One side of a spraying drone's landing gear joins two leg sockets, two rubber feet and two cross-tube clamps, all made for 25 mm round. With positions given as outboard of the drone's middle, aft of its datum and above ground, the sockets' upper ends are at (146, -266, 492) and (146, 270, 385), 52 mm deep along lines toward (180, -358, 332) and (166, 320, 255), each with a crosswise M5 bolt 32 mm down; the feet lie level at (236, -314, 22) and (217, 300, 22), and the clamps grip at (222, -174, 105) and (204, 179, 110). A hard landing puts 702 N on each foot, in wet and pesticide, and 100 are needed a year.

All six points can lie on one continuous tube, which saves the joints that separate legs and skids would need. It runs down one leg, level through a foot, up over an arch that carries both clamps, and down to the other foot and leg.

I use 6061 aluminium, 25 x 2 mm. If the front leg takes its 702 N alone, the knee is 133 mm from the foot in plan, so it sees 93 N m. With a section modulus of 770 mm³ that is 121 MPa, about half the yield of T6.

The eight bends share one centreline radius of 45 mm. Their outer wall stretches by 12.5 / 45 = 28 %, more than T6 stands, so the tube is bent soft over a mandrel and heat-treated afterwards. The two 5.5 mm bolt holes are then drilled in a jig, and the bow is anodised.

The part in build123d (millimetres):

```python
"""Starboard bow."""

import functools
import math
from build123d import *

LEG_D = 25
LEG_WALL = 2
LEG_BEND = 45
FOOT_D = 44
ARCH_Z, ARCH_SPLAY = 142, 6.5
ARCH_FRONT, ARCH_REAR, HEEL_Y, TOE_Y = (216, -135, ARCH_Z), (199, 150, ARCH_Z), (-262, 258), (-392, 366)
KNEES, LEG_TOPS = ((214, -450, 172), (186, 370, 125)), ((146, -266, 492), (146, 270, 385))
LEG_BOLT_AT = 32
CLEAR = {3: 3.4, 4: 4.5, 5: 5.5, 6: 6.6}
SUB = Mode.SUBTRACT


def post(at, way, d, length, mode=Mode.ADD):
    add(Solid.make_cylinder(d / 2, length, Plane(at, z_dir=way)), mode=mode)


def bore(at, way, d, depth):
    post(at, way, d, depth, SUB)


def facing(at, z, x=None):
    return Location(Plane(at, x_dir=x, z_dir=z))


def heel(arch, y):
    run = math.hypot(y - arch[1], ARCH_Z - FOOT_D / 2)
    return arch[0] + run * math.tan(math.radians(ARCH_SPLAY)), y, FOOT_D / 2


HEELS = heel(ARCH_FRONT, HEEL_Y[0]), heel(ARCH_REAR, HEEL_Y[1])
TOES = [(x, y, z) for (x, _, z), y in zip(HEELS, TOE_Y)]
BOW = [LEG_TOPS[0], KNEES[0], TOES[0], HEELS[0], ARCH_FRONT, ARCH_REAR, HEELS[1], TOES[1], KNEES[1], LEG_TOPS[1]]


def leg_frame(k, side=1):
    """At the top of a bow's front (0) or rear (1) leg: z down the leg, x outboard."""
    top, knee = [Vector(side * x, y, z) for x, y, z in (LEG_TOPS[k], KNEES[k])]
    down = (knee - top).normalized()
    return facing(top, down, (Vector(1, 0, 0) - down * down.X) * side)


@functools.cache
def make_port_bow():
    with BuildPart() as bow:
        with BuildLine() as path:
            FilletPolyline(*BOW, radius=LEG_BEND)
        with BuildSketch(Plane(leg_frame(0))):
            Circle(LEG_D / 2)
            Circle(LEG_D / 2 - LEG_WALL, mode=SUB)
        sweep(path=path.wire())
        with Locations(leg_frame(0), leg_frame(1)):
            bore((-LEG_D, 0, LEG_BOLT_AT), (1, 0, 0), CLEAR[5], 2 * LEG_D)
    return bow.part


part = make_port_bow()
about = Plane.YZ

with BuildPart() as mirrored:
    add(part.mirror(about))

result = mirrored.part
```
